We need the front closure of a robot wrist. It holds the output bearing's outer ring and carries the front seal.

Measure forward from the wrist body's flat front face, with y and z from the output axis. The bearing, ⌀86, stands 2 mm proud, with a 0.5 mm peel shim on it. A ring nut, ⌀75, turns with the output up to 8 mm. From there the shaft is ⌀65, for a lip seal 65 × 78 × 6. A torch mount, ⌀84, turns from 19 mm onward. A ⌀19 sleeve, centred at y 47, ends flush with the face and must not creep out.

The body's outline has corners (y, z) at −51, −40; −28, −72; 30, −72; 60, −36; 60, 38; 30, 75; −28, 75; −51, 42, rounded 12 to 25 mm.

The payload can pull with 118 N. Welding spatter and dust outside, grease inside. 3,000 a year.

The cap has three jobs on one axis: centre on the bearing, press its ring, and hold the seal. So the seats are bored in one set-up: ⌀86.03 for 2.3 mm, then ⌀78 to 15 mm depth. The step between them bears on the shim, which is peeled until the ring is nipped by 0.03 mm. A seat 2.5 mm deep would just take the 2 mm of ring and the whole 0.5 mm shim, so the nip would be nil, and peeling would only loosen the ring. At 2.3 mm, a shim peeled to about 0.33 mm gives the nip. The ⌀78 bore also clears the turning nut by 1.5 mm all round. A 2 mm lip with a ⌀66 hole retains the seal and keeps spatter off it.

Total thickness is 17 mm, 2 mm short of the torch mount. The outline follows the body, so no ledge collects spatter, and the flat back covers the outer part of the sleeve's end. Grease reaches this joint through the sleeve's bore, so the back is set in liquid gasket.

Eight M4 stand in the corners, outside the bearing seat, with heads sunk 4 mm. Plain steps in a flat plate need no casting tool, so I mill it from 6061-T6 plate, tumble it and paint it, with the bores and the back masked: paint would use up the 0.03 mm of play on the bearing.

CAD program (build123d, mm):

```python
"""Flange cap. x runs forward, with the wrist body's front face at x = 77; y and z are from the output axis."""

import math
from typing import NamedTuple
from build123d import *

FORE = Vector(1, 0, 0)
LEFT = Vector(0, 1, 0)
AFT = -FORE
LEAD_IN = 0.5
PLAY = 0.03  # added to the bore that slides over a bearing's outer ring
PT_3_8, PT_1_8 = 16.66, 9.73  # pipe threads of the grease plugs
GLAND_THREAD, WELD_GLAND_THREAD, WELD_THREAD, GAS_THREAD = 25, 32, 24, 14
PITCH = {3: 0.5, 4: 0.7, 5: 0.8, 6: 1, 8: 1.25, 10: 1.5, 12: 1.75, 16: 2, PT_3_8: 1.337, PT_1_8: 0.907, GLAND_THREAD: 1.5, WELD_GLAND_THREAD: 1.5, WELD_THREAD: 1.5, GAS_THREAD: 1}
CLEARANCE = {3: 3.4, 4: 4.5, 5: 5.5, 6: 6.6, 8: 9, 10: 11, 16: 18}
COUNTERBORE = {3: 6.5, 4: 8, 5: 10, 6: 11, 8: 14.5, 10: 17.5, 16: 32}
WASHER = {6: (12, 1.6), 8: (16, 1.6), 10: (20, 2)}  # ISO 7089, hardened: outside, thickness
WRIST_HEAD = [(-51, -40, 25), (-28, -72, 18), (30, -72, 18), (60, -36, 25), (60, 38, 25), (30, 75, 12), (-28, 75, 12), (-51, 42, 25)]  # y, z, corner radius
WRIST_FRONT = 77
CAP_FRONT = 94


class Cycloid(NamedTuple):
    rim: float
    spigot: float
    carrier: float
    length: float
    flange: tuple  # from the carrier's face
    case_circle: float
    carrier_circle: float
    screw: int  # nine of them hold the carrier, in three groups
    spread: float  # degrees between those of a group
    module: float
    pin: float
    throw: float


CYCLOID_80 = Cycloid(189, 160, 142, 74, (18, 44), 175, 108, 10, 25, 1.5, 6, 1.3)
CYCLOID_60 = Cycloid(183, 160, 140, 69.5, (16, 40), 172, 106, 10, 25, 1.5, 6, 1.3)
CYCLOID_25 = Cycloid(133, 113, 94, 62, (16, 38), 123, 76, 8, 28, 1, 4, 0.85)
FLANGE_BEARING = 71
FLANGE_SEALS = (49, 86)
BEARINGS = {"608": (8, 22, 7), "688": (8, 16, 5), "6811": (55, 72, 9), "6812": (60, 78, 10), "RAU7008": (70, 86, 8), "RB9016": (90, 130, 16)}
SEALS = {"Roll gear seal": (62, 78, 6), "Roll rear seal": (55, 65, 5), "Roll nose seal": (100, 115, 6), "Flange seal": (65, 78, 6), "Flange rear seal": (55, 65, 5),
         **{f"Reducer seal {size}": (unit.carrier - 1.2, unit.carrier + 10, 6) for size, unit in ((80, CYCLOID_80), (60, CYCLOID_60), (25, CYCLOID_25))}}


def facing(at, way, turn=0):
    """The place at a point with its z along way; its x points forward (left, on a lengthwise axis) and is then turned."""
    return Plane(origin=at, x_dir=LEFT if abs(Vector(way).X) > 0.9 else FORE, z_dir=way).location * Rot(0, 0, turn)


def outline(corners):
    """A flat face through corners (x, y, radius)."""
    arcs = []
    for k, (x, y, r) in enumerate(corners):
        at = Vector(x, y)
        back, on = ((Vector(*corners[j % len(corners)][:2]) - at).normalized() for j in (k - 1, k + 1))
        half = math.radians(back.get_angle(on)) / 2
        arcs.append((at + back * (r / math.tan(half)), at + (back + on).normalized() * (r / math.sin(half) - r), at + on * (r / math.tan(half))))
    edges = []
    for (a, m, b), following in zip(arcs, arcs[1:] + arcs[:1]):
        edges += [Edge.make_three_point_arc(a, m, b)] if (a - b).length > 1e-6 else []
        edges += [Edge.make_line(b, following[0])] if (b - following[0]).length > 1e-6 else []
    face = Face(Wire(edges))
    return face if face.normal_at().Z > 0 else -face


def spun(corners, place=Location()):
    """Corners (r, z, radius) revolved about the z of a place."""
    return Solid.revolve(Plane.XZ * outline(corners), 360, Axis.Z).moved(place)


class Cut(NamedTuple):
    """A round feature: "drill", "sink" (flat bottom), "tap", "ream", "mill", or "seat" (a finished bore with a lead-in)."""
    kind: str
    at: Vector  # middle of its mouth
    way: Vector  # out of the work
    d: float
    depth: float
    over: float = 0  # stock above the mouth
    cored: float = 0  # hole that is there already

    @property
    def pilot(self):
        """Diameter and depth of the drill that goes first."""
        if self.kind == "tap":
            core = self.d - PITCH[self.d]
            return round(core * 2) / 2 if core > 13 else round(core + 0.01, 1), self.depth + 2 * PITCH[self.d]
        return (self.d - (0.2 if self.d < 13 else 0.5), self.depth + 1) if self.kind == "ream" else (self.d, self.depth)

    def solid(self):
        r, (pilot, deep) = self.d / 2, self.pilot
        tip = pilot / 2 / math.tan(math.radians(59)) if self.kind in ("drill", "tap", "ream") else 0
        mouth = [(r + LEAD_IN, self.over), (r + LEAD_IN, 0), (r, -LEAD_IN)] if self.kind == "seat" else [(r, self.over)]
        corners = dict.fromkeys([(0, self.over), *mouth, (r, -self.depth), (pilot / 2, -self.depth), (pilot / 2, -deep), (0, -deep - tip)])
        return spun([(*c, 0) for c in corners], facing(self.at, self.way, 37))


class Screws(NamedTuple):
    """A set of screws: where their heads bear, the way to the driver, and the thickness that they clamp."""
    size: int
    length: float
    points: list
    way: Vector
    grip: float
    kind: str = "Cap screw"

    def holes(self, sink=0, past=1):
        """Clearance holes, under counterbores if sink is given."""
        wide = WASHER[self.size][0] + 1 if self.kind == "Washer screw" else COUNTERBORE[self.size]
        sinks = [Cut("sink", p, self.way, wide, 0, sink) for p in self.points if sink]
        return sinks + [Cut("drill", p, self.way, CLEARANCE[self.size], self.grip + past) for p in self.points]

    def taps(self, depth=0, over=0):
        shank = self.length - (WASHER[self.size][1] if self.kind == "Washer screw" else 0)
        depth = depth or math.ceil(shank - self.grip + 2 * PITCH[self.size])
        return [Cut("tap", p - self.way * self.grip, self.way, self.size, depth, over) for p in self.points]


def housing_d(name):
    """A bearing's outer ring slides home."""
    return BEARINGS[name][1] + PLAY


def machine(cuts):
    """Takes the cuts off the part being built."""
    add([c.solid() for c in cuts], mode=Mode.SUBTRACT)


FLANGE_SHIM = 0.5  # as bought; peeled to about 0.33, until the cap nips the bearing's outer ring by 0.03
SHIM_SPARE = 0.2  # the bearing's seat is so much shallower than ring and whole shim, to leave something to peel
FLANGE_BEARING_FRONT = FLANGE_BEARING + BEARINGS["RAU7008"][2]
CAP_SHOULDER, CAP_LIP = FLANGE_BEARING_FRONT + FLANGE_SHIM - SHIM_SPARE, FLANGE_SEALS[1] + SEALS["Flange seal"][2]
CAP_SCREWS = Screws(4, 25, [Vector(CAP_FRONT - 4, y, z) for y, z in ((-41, -38), (-20, -62), (22, -62), (49, -32), (49, 34), (22, 65), (-20, 65), (-41, 40))],
                    FORE, CAP_FRONT - 4 - WRIST_FRONT)
FLANGE_CAP_CUTS = [
    Cut("seat", FORE * WRIST_FRONT, AFT, housing_d("RAU7008"), CAP_SHOULDER - WRIST_FRONT),
    Cut("seat", FORE * CAP_SHOULDER, AFT, SEALS["Flange seal"][1], CAP_LIP - CAP_SHOULDER),
    Cut("mill", FORE * CAP_LIP, AFT, 66, CAP_FRONT - CAP_LIP + 0.5),
    *CAP_SCREWS.holes(sink=4),
]
corners = WRIST_HEAD
start = WRIST_FRONT
end = CAP_FRONT
cuts = FLANGE_CAP_CUTS

with BuildPart() as part:
    extrude(Plane.YZ.offset(start) * outline(corners), end - start)
    machine(cuts)

result = part.part
```
